Design the wheel that a wiper motor's steel worm turns, 66:1. Datum: the output axis and the wheel's underside.
- Worm: single start, module 1.25, 20 degrees, 9.4 mm pitch diameter, thread 1.33 mm thick; its axis at height 6, 46.47 mm away.
- Output shaft: steel, 12 mm, with a knurled head of 24 x 7 mm whose underside is at height 2.5. The shaft must be propped from below while its top is riveted.
- Shim, 12 x 18 mm, bears on the wheel at height 12.
- A 0.5 mm brass contact ring, 48 mm across, lies flush in the underside; its three lugs reach 31.5 mm radius, with 3.25 mm holes at 28 mm, at 60, 180 and 300 degrees. Its bore is 28 mm. At 0 degrees it has a 42-degree notch, cut straight across between corners at 19.6 mm radius, and a 16-degree tongue that reaches in to 9.5 mm radius; these switch the motor off in its park position. Inside the ring, at 11.5 mm radius, a contact slides on the wheel itself, and once a turn on the tongue; another, at 21.5 mm, slides on the ring and crosses the notch.
- Room: 43.5 mm radius, to height 12.8.

Tooth force is 600 N in a jam and 1,000 N in a cold one. Greased, -30 to 80 °C, quiet. 500,000 a year.

Acetal runs quietly on steel and insulates the contacts, so one moulding can be both gear and switch base. It is moulded over the shaft's head, and the helical teeth are then hobbed true to the shaft, which also spares an unscrewing mould.

The face is 12 mm. Teeth are 2.43 mm thick at the pitch circle, which leaves 0.3 mm of backlash at this centre distance. One tooth alone, loaded at the pitch circle, bends at 600 x 1.56 / 21.3 mm³ = 44 MPa, or 73 at 1,000 N, about acetal's strength. The cold jam must be tested.

Behind the teeth a 2.8 mm web joins rim and hub, with 18 full ribs and 18 short ones between them, all 1.8 mm thick to limit sink marks.

Underneath, a recess takes the brass plate and leaves a flush island for the inner contact. Three 3 mm pegs are staked over the plate. A 12 mm opening bares the shaft's head for the riveting anvil.

CAD program (CadQuery, mm):

```python
"""Worm wheel."""

from math import acos, asin, atan2, cos, degrees, pi, radians, sin, tan
import cadquery as cq

MODULE, TEETH, PRESSURE, BACKLASH, WORM_D, FACE = 1.25, 66, 20, 0.2, 9.4, 12
THINNING = 0.65  # comes off the steel thread and goes to the plastic tooth
HELIX = degrees(asin(MODULE / WORM_D))
LEAD = pi * MODULE / cos(radians(HELIX))
WHEEL_D = TEETH * LEAD / pi
WHEEL_R = WHEEL_D / 2 + MODULE
AXIS_Z = 34
RUN_PLAY = 0.06
CRANK_Z = 82
OUTPUT_D = 12
HEAD_D = 24
HEAD_H = 7
HEAD_Z = 30.5
HEAD_NECK = 1.5
ANVIL_D = 12
WHEEL_Z, WEB, RIM_R, HUB_R, WHEEL_RIBS = AXIS_Z - FACE / 2, 2.8, 38, HEAD_D / 2 + 3.3, 18
PARK_T, PARK_PLAY, NOTCH, TONGUE = 0.5, 0.2, 42, 16  # battery plus breaks well before earth makes, also with worn contacts
PEG_R = 28
PEG_ANGLES = (60, 180, 300)
PEG_D = 3
PEG_HEAD_D = 4.6
PEG_HEAD_H = 0.8
BLADE_PITCH = 5
EARTH, PARK, PLUS = (1.5 + k * BLADE_PITCH for k in range(2, 5))


def polar(r, angle):
    return r * cos(radians(angle)), r * sin(radians(angle))


def output_shaft():
    """From the underside of the knurled head, which the wheel is moulded over."""
    r, shoulder, neck = (OUTPUT_D - RUN_PLAY) / 2, CRANK_Z - HEAD_Z, HEAD_H + HEAD_NECK
    return (
        cq.Workplane("XY")
        .circle(HEAD_D / 2)
        .extrude(HEAD_H)
        .faces(">Z")
        .workplane()
        .circle(r + 0.15)
        .extrude(HEAD_NECK)
        .edges("%CIRCLE and (not >Z)")
        .fillet(0.5)
        .faces(">Z")
        .workplane()
        .circle(r)
        .extrude(shoulder - neck)
    )


def park_ring(play=0.0):
    """Outer track: battery plus, with the notch. Middle track: the park line. Tongue: earth."""
    inner, middle, outer = (x + BLADE_PITCH / 2 for x in (EARTH, PARK, PLUS))

    def sector(r0, r1, angle):
        corners = [polar(r0, -angle / 2), polar(r1, -angle / 2), polar(r1, angle / 2), polar(r0, angle / 2)]
        return cq.Workplane("XY").polyline(corners).close().extrude(PARK_T)

    lugs = (
        cq.Workplane("XY")
        .polarArray(PEG_R - 2, PEG_ANGLES[0], 360, len(PEG_ANGLES))
        .slot2D(11 + 2 * play, 7 + 2 * play)
        .extrude(PARK_T)
    )
    return (
        cq.Workplane("XY")
        .circle(outer + play)
        .extrude(PARK_T)
        .union(lugs)
        .cut(cq.Workplane("XY").circle(inner - play).extrude(PARK_T))
        .cut(sector(middle + 0.6 + play, outer + 3, NOTCH - 2 * degrees(play / PLUS)))
        .union(sector(EARTH - 2 - play, inner + 1, TONGUE + 2 * degrees(play / EARTH)))
    )


def wheel_teeth():
    """The helical teeth; at mid height one of them lies a quarter pitch past y."""
    alpha = atan2(tan(radians(PRESSURE)), cos(radians(HELIX)))
    base, root, twist = WHEEL_D / 2 * cos(alpha), WHEEL_R - 2.25 * MODULE, degrees(FACE * tan(radians(HELIX)) / (WHEEL_D / 2))

    def involute(r):
        return tan(acos(base / r)) - acos(base / r)

    def half(r):
        return degrees((LEAD / 2 + THINNING - BACKLASH) / WHEEL_D + involute(WHEEL_D / 2) - involute(r))

    pitch = 360 / TEETH
    start = 90 - twist / 2 + 0.25 * pitch
    section = cq.Workplane("XY").moveTo(*polar(root, start - half(root)))
    for k in range(TEETH):
        a = start + k * pitch
        section = (
            section
            .threePointArc(polar(WHEEL_D / 2, a - half(WHEEL_D / 2)), polar(WHEEL_R, a - half(WHEEL_R)))
            .threePointArc(polar(WHEEL_R, a), polar(WHEEL_R, a + half(WHEEL_R)))
            .threePointArc(polar(WHEEL_D / 2, a + half(WHEEL_D / 2)), polar(root, a + half(root)))
            .threePointArc(polar(root, a + pitch / 2), polar(root, a + pitch - half(root)))
        )
    return section.close().twistExtrude(FACE, twist)


def worm_wheel(rim):
    """The web, ribs, hub and pegs inside the toothed rim."""
    rib_h = FACE - WEB - 1.5
    ribs = (
        cq.Workplane("XY", origin=(0, 0, WEB))
        .polarArray((HUB_R + RIM_R) / 2, 0, 360, WHEEL_RIBS)
        .rect(RIM_R - HUB_R + 3, 1.8)
        .extrude(rib_h, taper=1)
    )
    short_ribs = (  # short ribs back the teeth between them
        cq.Workplane("XY", origin=(0, 0, WEB))
        .polarArray(RIM_R - 3, 180 / WHEEL_RIBS, 360, WHEEL_RIBS)
        .rect(9, 1.8)
        .extrude(rib_h, taper=1)
    )
    pocket = (
        cq.Workplane("XZ")
        .polyline([(HUB_R, WEB), (RIM_R - 0.2, WEB), (RIM_R, FACE), (HUB_R - 0.2, FACE)])
        .close()
        .revolve(360, (0, 0, 0), (0, 1, 0))
        .faces("<Z")
        .edges()
        .fillet(1)
        .cut(ribs)
        .cut(short_ribs)
    )
    anvil = cq.Workplane(obj=cq.Solid.makeCone(ANVIL_D / 2 + 0.1, ANVIL_D / 2, HEAD_Z - WHEEL_Z))
    pegs = (
        cq.Workplane("XY", origin=(0, 0, -PEG_HEAD_H))
        .polarArray(PEG_R, PEG_ANGLES[0], 360, len(PEG_ANGLES))
        .circle(PEG_D / 2)
        .extrude(PEG_HEAD_H + PARK_T)
    )
    peg_heads = (
        cq.Workplane("XY", origin=(0, 0, -PEG_HEAD_H))
        .polarArray(PEG_R, PEG_ANGLES[0], 360, len(PEG_ANGLES))
        .circle(PEG_HEAD_D / 2)
        .extrude(PEG_HEAD_H)
    )
    return (
        rim
        .cut(pocket)
        .cut(park_ring(PARK_PLAY))  # the island inside the plate stays flush, and carries the earth contact
        .cut(anvil)  # bares the shaft for the riveting anvil
        .union(pegs.union(peg_heads))
    )


result = worm_wheel(wheel_teeth()).cut(output_shaft().translate((0, 0, HEAD_Z - WHEEL_Z)))
```
